A hand slide on our welding head is locked by an M5 screw that presses on its gib. The screw ends in a hexagon, 4 mm across flats and 7 mm long, outside the slide. I need the piece that turns it.

A finger lever with a 4.03 mm peg presses into your piece, parallel to the screw. With 30 N on the lever the screw should get at least 0.45 N m. The fixed arm ends 4.2 mm from the screw's axis. Let go, your piece should rest along that end; 45° later the screw is tight. The hexagon may stop at any angle, yet the tight position must fall between 30 and 60° from the arm. It must come off for service. There is spatter about. One per head, 60 a year.

With 30 N to work with, the lever has to stand at least 15 mm from the screw. I put its hole at 16 mm, which gives 0.48 N m.

The hub is a round bar, 8.2 mm thick, lying across the screw. Half of that is 4.1 mm, so it rests beside the arm's end with 0.1 mm to spare. The end round the screw is a ball, so that it can swing past the arm.

A plain hexagon socket would fit only every 60°. A second pass of the broach, turned by 30°, makes twelve points. One of them always falls in the 30° window. An M2 set screw, 2 mm long, keeps the hub on. It lets the hub come off only if it faces away from the arm, so its hole is on the program's +Y side and the lever is pressed in from the +X side. From the -X side the set screw would face the arm's end, where no key reaches it. On every second point it also meets a corner of the hexagon, 2.31 mm from the axis, and stands 2.31 + 2 - 4.1 = 0.2 mm out of the ball: more than the 0.1 mm gap, so the hub would jam before it lets go. Tighten and loosen the set screw with the lever let go.

Free-cutting steel is turned to shape, drilled in a jig, broached and zinc plated.

CAD program (CadQuery, mm):

```python
"""Lock hub. A bar across the cross slide's lock screw, which lies on X. It goes onto the tightened screw pointing 30 to 60 degrees forward; swung back against the arm, it lets go."""

import math

import cadquery as cq

LOCK_HEX, LOCK_GRUB = 4, (2, 2)
LOCK_HUB_D = 8.2
LOCK_HUB_L = 22
LEVER_AT = 16

LOCK_SOCKET, SOCKET_TURNS, LEVER_PEG = LOCK_HEX + 0.05, (0, 30), 4


def hexagon(flats, angle=0):
    """Two of its flats face this angle from the workplane's X."""
    return (
        cq.Workplane("YZ")
        .transformed(rotate=(0, 0, 30 + angle))
        .polygon(6, flats / math.cos(math.pi / 6))
    )


def lock_socket():
    """Twelve points: it goes onto the lock screw's hexagon in steps of 30 degrees."""
    first, second = (hexagon(LOCK_SOCKET, angle).extrude(LOCK_HUB_D, both=True) for angle in SOCKET_TURNS)
    return first.union(second)


def lock_hub_blank(edge=0.3):
    r = LOCK_HUB_D / 2
    return (
        cq.Workplane("XZ")
        .moveTo(0, -r)
        .threePointArc((r * math.sqrt(0.5), -r * math.sqrt(0.5)), (r, 0))
        .lineTo(r, LOCK_HUB_L - edge)
        .lineTo(r - edge, LOCK_HUB_L)
        .lineTo(0, LOCK_HUB_L)
        .close()
        .revolve(360, (0, 0, 0), (0, 1, 0))
    )


grub_hole = (
    cq.Workplane("XZ", origin=(0, LOCK_HUB_D / 2, 0))
    .circle(LOCK_GRUB[0] / 2)
    .extrude(LOCK_HUB_D / 2)
)  # faces away from the arm, with the lever pressed in from +X
lever_hole = (
    cq.Workplane("YZ", origin=(0, 0, LEVER_AT))
    .circle(LEVER_PEG / 2)
    .extrude(LOCK_HUB_D, both=True)
)

result = lock_hub_blank().cut(lock_socket()).cut(grub_hole).cut(lever_hole)
```
